The camera box of a laboratory machine has a service opening in its end panel. Its hatch also carries an emergency stop button. Sizes are from the panel's middle line, and up from the lower pair of screws.

- The panel is 224 mm wide and 6 mm thick, and ends 96 mm up.
- The opening is 160 mm wide, from −9 to +86. Stray light must stay out.
- M4 threads are in the panel at 95 mm to each side, at heights 0 and 80.
- The button sits 40 mm toward the operator, at height 55. Its threaded neck is 22 mm across and 14 mm long, with a nut 4 mm thick behind.
- A person may strike the button with 100 N.
- Hands and a robot arm pass in front, so no screw head may stand out.

Sixty are needed each year.

The button sets the thickness. Its neck is 14 mm long and the nut takes 4, so the plate may be up to 10 mm. A countersunk M4 head needs a little over 2 mm. Plate of 6 mm meets both and matches the panel. A 100 N blow on the button, 55 mm from one pair of screws and 135 mm from the other, bends the plate with 100 × 55 × 135 / 190 = 3,910 N·mm. Across the button's hole that gives 3,910 / 532 = 7 MPa, and the plate gives by only about 0.1 mm, so the hatch doesn't feel soft.

It is laser-cut from 6061, 224 mm wide like the panel and 111 mm high, and ends flush with the panel's top. It overlaps the opening by 32 mm at the sides, 10 mm above and 6 mm below. That keeps light out without a seal or a folded edge.

The corners are rounded, 8 mm below and 4 mm above. The four screw holes are countersunk in a drill jig, so the heads lie flush. The button's hole is 22.3 mm.

The plate stands 6 mm proud of the panel, and the laser would leave the edges of its outer face sharp where hands pass. A chamfer of 0.3 mm all round that face takes the sharpness off.

The part in build123d (millimetres):

```python
"""Imager hatch. Its back lies on the panel at x = 0, and y = 0 is the panel's middle line. The lower pair of screws is at z = 280, so take 280 off z for the brief's heights."""

import math
from functools import cache
from build123d import *

EDGE_BREAK = 0.3
SOCKET_D = 22
IMAGER_W = 224
IMAGER_TOP = 376
END_T, HATCH_Z, HATCH_SCREWS = 6, 265, [(y, z) for y in (-95, 95) for z in (280, 360)]
HATCH_STOP = (-40, 335)  # y, z of the emergency stop button; -y is toward the operator
PITCH = {2: 0.4, 2.5: 0.45, 3: 0.5, 4: 0.7, 5: 0.8, 6: 1, 8: 1.25, 10: 1.5, 12: 1.75}
CLEAR = {2: 2.4, 2.5: 2.9, 3: 3.4, 4: 4.5, 5: 5.5, 6: 6.6, 8: 9, 12: 13}
DOWN = (0, 0, -1)
WEST = (-1, 0, 0)
CUT = Mode.SUBTRACT


def outline(points):
    """A flat face through corners (x, y) or (x, y, radius)."""
    ends = []
    for before, p, after in zip(points[-1:] + points[:-1], points, points[1:] + points[:1]):
        here = Vector(*p[:2])
        if len(p) == 2:
            ends.append((here, None, here))
            continue
        a, b = ((Vector(*q[:2]) - here).normalized() for q in (before, after))
        half = math.radians(a.get_angle(b)) / 2
        run, rise = p[2] / math.tan(half), p[2] / math.sin(half) - p[2]
        ends.append((here + a * run, here + (a + b).normalized() * rise, here + b * run))
    edges = []
    for (start, middle, end), following in zip(ends, ends[1:] + ends[:1]):
        if middle is not None:
            edges.append(Edge.make_three_point_arc(start, middle, end))
        if (following[0] - end).length > 1e-6:
            edges.append(Edge.make_line(end, following[0]))
    return Face(Wire(edges))


def prism(face, low, high, mode=Mode.ADD, plane=Plane.XY):
    extrude(plane.offset(low) * face, amount=high - low, dir=plane.z_dir, mode=mode)


def hole(spots, d, depth, way=DOWN, kind="plain"):
    """Holes from their mouths along way. plain: flat-ended or through; reamed: H7 down to the drill's point; sunk: for the countersunk screw Md;
    tap, blind tap: thread Md; seat, blind seat: H7 with a lead-in; pin: H7 with a drilled run-out."""
    r, core = d / 2, (d - PITCH.get(d, 0)) / 2
    if kind == "sunk":
        side = [(1.13 * d, 0), (CLEAR[d] / 2, 1.13 * d - CLEAR[d] / 2), (CLEAR[d] / 2, depth), (0, depth)]
    elif kind == "blind tap":
        side = [(r, 0), (r, depth), (core, depth), (core, depth + 3 * PITCH[d]), (0, depth + 3 * PITCH[d] + 0.6 * core)]
    elif kind == "reamed":
        side = [(r, 0), (r, depth), (0, depth + 0.6 * r)]
    elif kind == "pin":
        side = [(r, 0), (r, depth), (r - 0.1, depth), (r - 0.1, depth + 1), (0, depth + 1 + 0.6 * (r - 0.1))]
    elif "seat" in kind:
        side = [(r + 0.3, 0), (r, 0.3), (r, depth), (0, depth)]
    else:
        side = [(r, 0), (r, depth), (0, depth)]
    cutter = Solid.revolve(Plane.XZ * outline([(0, 0), *side]), 360, Axis.Z)
    add([Plane(spot, z_dir=way) * cutter for spot in spots], mode=CUT)


@cache
def make_imager_hatch():
    w = IMAGER_W / 2
    with BuildPart() as part:
        prism(outline([(-w, HATCH_Z, 8), (w, HATCH_Z, 8), (w, IMAGER_TOP, 4), (-w, IMAGER_TOP, 4)]), 0, END_T, plane=Plane.YZ)
        chamfer(part.faces().sort_by(Axis.X)[-1].edges(), EDGE_BREAK)  # hands pass the outer face
        hole([(END_T, y, z) for y, z in HATCH_SCREWS], 4, END_T, WEST, "sunk")
        hole([(END_T, *HATCH_STOP)], SOCKET_D + 0.3, END_T, WEST)
    return part.part


result = make_imager_hatch()
```
